When a hoist rises too far, its load lifts a bail and turns an 8 mm round bar. This piece sits on the bar and works two limit switches. Heights are from the bar's axis, lengths from the front post's inner face.

- The bar runs between two posts 168 mm apart. M4 threads in its top are at 9, 60 and 111 mm.
- Two switch plungers, at 15 and 153 mm, have their tips 36 mm to one side and 30 mm up. They trip after 2 mm.
- Each is pressed by an M6 x 16 screw with a nut on either side, for setting.
- Two 4 mm pins stand 8 mm out of the front post, 16 mm to the same side, at heights of 2 and 14 mm. They are the rest and the end stop, about 18 degrees apart.
- Three a year.

One bent plate does the whole job: a flat strip on the bar, with a flag turned up at each end for a setting screw. It is laser-cut from 2.5 mm S235, and both flags are bent in one stroke, so they stand in line.

The plate is 167 mm long, which leaves 0.5 mm at each post. Its underside lies on the lower pin at rest, and its top meets the upper pin at the end of the swing. The flags are 36 mm wide and stand 47 mm from the bar's axis, which leaves room for nut and screw head in front of the plungers. Between them only a 25 mm strip remains.

The screw holes are 26 mm above the axis, 4 mm lower than the plungers. The screws rise as the bar turns, by about 10 mm over the whole swing, so they pass the plungers' height on the way.

The part in OpenSCAD (millimetres):

```openscad
// Limit paddle. Two flags, bent up, carry the screws that press the switches.
//
// The bar runs along Y under x = 0. The plate's underside is z = 0, 4 above the bar's axis; the front post's inner face is at y = -155, and the plungers lie toward -X.

$fn = 96;
eps = 0.01;

CLEAR_M4 = 4.5;
CLEAR_M6 = 6.6;

SWITCH_T = 30;
POST_T = 15;
POST_YS = [-170, 13];
PADDLE = [-47, 10];
PADDLE_T = 2.5;
PADDLE_SCREWS = [-146, -95, -44];
PADDLE_YS = [POST_YS[0] + POST_T + 0.5, POST_YS[1] - 0.5];
PADDLE_WEB = -15;
FLAG_W = 36;
FLAG_H = 32;
FLAG_Z = 22;
FLAG_YS = [POST_YS[0] + POST_T + SWITCH_T / 2, POST_YS[1] - SWITCH_T / 2];

function arc(c, r, a0, a1, n = 24) =
    [for (i = [0:n]) let (a = a0 + (a1 - a0) * i / n) c + r * [cos(a), sin(a)]];

// A rectangle with round corners, from z0 to z1.
module slab(w, h, r, z0, z1, at = [0, 0]) {
    translate([at[0], at[1], z0])
        linear_extrude(z1 - z0)
            offset(r) square([w - 2 * r, h - 2 * r], center = true);
}

// Holes that go down from the height top.
module through(points, d, top) {
    for (p = points)
        translate([p[0], p[1], -eps]) cylinder(d = d, h = top + 2 * eps);
}

module paddle_cuts() {
    slab(100, PADDLE_YS[1] - PADDLE_YS[0] - 2 * FLAG_W, 6, -eps, FLAG_H + eps,
         [PADDLE_WEB - 50, (PADDLE_YS[0] + PADDLE_YS[1]) / 2]);
    through([for (y = PADDLE_SCREWS) [0, y]], CLEAR_M4, PADDLE_T);
}

module section() {
    x0 = PADDLE[0];
    x1 = PADDLE[1];
    t = PADDLE_T;
    bend = [x0 + t, 2 * t];
    polygon(concat(
        [[x1, 0], [x1, t]],
        arc(bend, t, 270, 180),
        [[x0, FLAG_H], [x0 - t, FLAG_H]],
        arc(bend, 2 * t, 180, 270)
    ));
}

module paddle() {
    difference() {
        translate([0, PADDLE_YS[1], 0])
            rotate([90, 0, 0])
                linear_extrude(PADDLE_YS[1] - PADDLE_YS[0]) section();
        paddle_cuts();
        for (y = FLAG_YS)
            translate([PADDLE[0] + eps, y, FLAG_Z])
                rotate([0, -90, 0]) cylinder(d = CLEAR_M6, h = PADDLE_T + 2 * eps);
    }
}

paddle();
```
